Outermost rib of a removable drone wing, one in each wing, so 300 a year.

Datum: the wing's leading edge in the rib's plane; y aft, z up. The trailing edge is at y 149.3, z 3.7. The section is 9% thick, inside skins of 0.3 mm that are glued to the rib.
- An 8 mm spar tube passes at y 44.8, z 3.0, swept 28.4° from the rib's normal. It is glued too.
- Three foam webs butt against the inner face at y 39, 70 and 100.
- A sensor cable 1.6 mm thick comes through at y 23.9, z 2.4. On the left, its 0.5 g sensor is stuck over that spot on the outer face.

There is room from 1 mm inboard to 1.5 mm outboard of the plane. The strip of wing it supports lifts under 2 N at 5 g. Dry air, to 45 °C.

The rib only holds the section's shape and ties skins to spar, so a flat plate will do. Plywood of 2 mm fits the 2.5 mm of room, takes glue well on its edges and is quickly laser-cut, with no tool.

The outline stands 0.2 mm inside the skins for glue. It is cut off square about 2.5 mm behind the leading edge, and again at about 94% of the chord, where 1.6 mm of height is left. Beyond that the plywood would be a fragile sliver.

The spar crosses at an angle, so its hole is a slot, 10.4 × 8.2 mm, cut square through the sheet. About 2 mm of wood remains above and below it. Since no cut is slanted, the same piece serves both wings.

A 5 mm hole passes the cable. Between the two rear webs, a slot of about 22 × 5 mm saves weight where nothing bears on the plate.

CAD program (OpenSCAD, mm):

```openscad
/* Rib 2. The plate's x runs aft and its y up, from the aircraft's origin: the leading edge, the brief's datum, lies at x 352.3, y 92.2. The rib's plane is z 0. The wing's points, from which it is drawn, have x along the span, y aft and z up. */

$fn = 96;
eps = 0.01;

BOND = 0.2;
WING_WALL = 0.3;
ROOT_X = 63;
TIP_X = 630;
ROOT_LE = [ROOT_X, 37.5, 101];
ROOT_TE = [ROOT_X, 240.5, 90.4];
TIP_LE = [TIP_X, 360, 92];
TIP_TE = [TIP_X, 508, 96];  // 4.5 degrees of washout
FOIL_THICK = 0.09;
FOIL_CAMBER = 0.2;
FOIL_REFLEX = 0.6;  // reflexed section
FOIL_EDGE = 0.4;  // half the trailing edge's thickness
FOIL_POINTS = 16;
SPAR_AT = 0.3;
LEAD_AT = 0.16;
SPAR_D = 8;
RIB_X = 616.5;  // place along the span
RIB_T = 2;  // thickness
RIB_LEAD_D = 5;  // cable hole
WEBS_AT = [SPAR_AT, 0.47, 0.67];
CURVE_STEPS = 12;  // facets between two points of the outline

// Height of the upper (side 1) or lower (-1) surface over the chord line, at the fraction u of the chord.
function foil_height(u, chord, side) =
    let (half = 5 * FOIL_THICK * (0.2969 * sqrt(u) - 0.126 * u - 0.3516 * pow(u, 2) + 0.2843 * pow(u, 3) - 0.1036 * pow(u, 4)))
    chord * (FOIL_CAMBER * u * (1 - u) * (FOIL_REFLEX - u) + side * half) + side * FOIL_EDGE * u;

// Points from near the leading edge to the trailing edge on one side of the section, `depth` under the surface, ending where its half thickness is `edge`.
function foil_side(le, te, side, depth, edge) =
    let (
        chord = norm(te - le),
        along = (te - le) / chord,
        end = max([for (k = [1:500])
            if ((foil_height(k / 500, chord, 1) - foil_height(k / 500, chord, -1)) / 2 - depth >= edge - 1e-6) k / 500])
    )
    [for (k = [2:FOIL_POINTS])
        let (
            u = end * pow(k / FOIL_POINTS, 2),
            height = foil_height(u, chord, side),
            rise = (height - foil_height(u * 0.99, chord, side)) / (0.01 * u * chord),
            sink = depth / norm([1, rise])
        )
        le + along * (u * chord + side * rise * sink * 1.15) + [0, 0, height - side * sink]];

function wing_edges(x) =
    let (t = (x - ROOT_X) / (TIP_X - ROOT_X))
    [ROOT_LE + (TIP_LE - ROOT_LE) * t, ROOT_TE + (TIP_TE - ROOT_TE) * t];

// The point on the camber line at x and the fraction u of the chord.
function wing_point(x, u) =
    let (edges = wing_edges(x), le = edges[0], te = edges[1], chord = norm(te - le))
    le + (te - le) * u + [0, 0, (foil_height(u, chord, 1) + foil_height(u, chord, -1)) / 2];

function flat(p) = [p[1], p[2]];
function reversed(list) = [for (i = [len(list) - 1:-1:0]) list[i]];

// Slope at the first of four points, of the cubic through them at the parameters t.
function end_slope(p, t) =
    let (
        a = (p[1] - p[0]) / (t[1] - t[0]),
        b = (p[2] - p[1]) / (t[2] - t[1]),
        c = (p[3] - p[2]) / (t[3] - t[2]),
        ab = (b - a) / (t[2] - t[0]),
        bc = (c - b) / (t[3] - t[1]),
        abc = (bc - ab) / (t[3] - t[0])
    )
    a + ab * (t[0] - t[1]) + abc * (t[0] - t[1]) * (t[0] - t[2]);

// Slopes m that make the curvature continuous, for spans of length h and direction d; the end slopes stay.
function smooth_slopes(m, h, d, rounds = 40) =
    rounds == 0 ? m :
    let (n = len(h))
    smooth_slopes([for (i = [0:n])
        i == 0 || i == n ? m[i] :
        (3 * (d[i - 1] / h[i - 1] + d[i] / h[i]) - m[i - 1] / h[i - 1] - m[i + 1] / h[i])
            / (2 / h[i - 1] + 2 / h[i])], h, d, rounds - 1);

// Smooth cubic curve through the points p.
function spline(p) =
    let (
        n = len(p) - 1,
        h = [for (i = [0:n - 1]) norm(p[i + 1] - p[i])],
        d = [for (i = [0:n - 1]) (p[i + 1] - p[i]) / h[i]],
        t = [for (i = 0, s = 0; i <= n; s = s + (i < n ? h[i] : 0), i = i + 1) s],
        first = end_slope([for (i = [0:3]) p[i]], [for (i = [0:3]) t[i]]),
        last = end_slope([for (i = [0:3]) p[n - i]], [for (i = [0:3]) t[n - i]]),
        m = smooth_slopes([for (i = [0:n]) i == 0 ? first : i == n ? last : d[i]], h, d)
    )
    concat(
        [for (i = [0:n - 1], j = [0:CURVE_STEPS - 1])
            let (s = j / CURVE_STEPS, r = 1 - s)
            p[i] * (1 + 2 * s) * r * r + p[i + 1] * (3 - 2 * s) * s * s
                + (m[i] * r - m[i + 1] * s) * h[i] * s * r],
        [p[n]]
    );

module slot(length, width) {
    hull()
        for (side = [-1, 1])
            translate([side * (length - width) / 2, 0])
                circle(d = width);
}

SPAR_ROOT = wing_point(ROOT_X, SPAR_AT);
SPAR_RUN = wing_point(TIP_X, SPAR_AT) - SPAR_ROOT;
SPAR_WAY = SPAR_RUN / norm(SPAR_RUN);  // the wing slides on along its spar

edges = wing_edges(RIB_X);
le = edges[0];
te = edges[1];
upper = [for (p = foil_side(le, te, 1, WING_WALL + BOND, 0.8)) flat(p)];
lower = [for (p = foil_side(le, te, -1, WING_WALL + BOND, 0.8)) flat(p)];
spar = SPAR_D + 0.2;

difference() {
    linear_extrude(RIB_T, center = true)
        polygon(concat(spline(lower), reversed(spline(upper))));

    linear_extrude(RIB_T + 2 * eps, center = true) {
        translate(flat(wing_point(RIB_X, SPAR_AT)))
            slot((spar + RIB_T * SPAR_WAY[1]) / SPAR_WAY[0], spar);
        translate(flat(wing_point(RIB_X, LEAD_AT)))
            circle(d = RIB_LEAD_D);
        translate(flat(wing_point(RIB_X, (WEBS_AT[1] + WEBS_AT[2]) / 2)))
            slot(0.15 * (te[1] - le[1]), 0.032 * (te[1] - le[1]));
    }
}
```
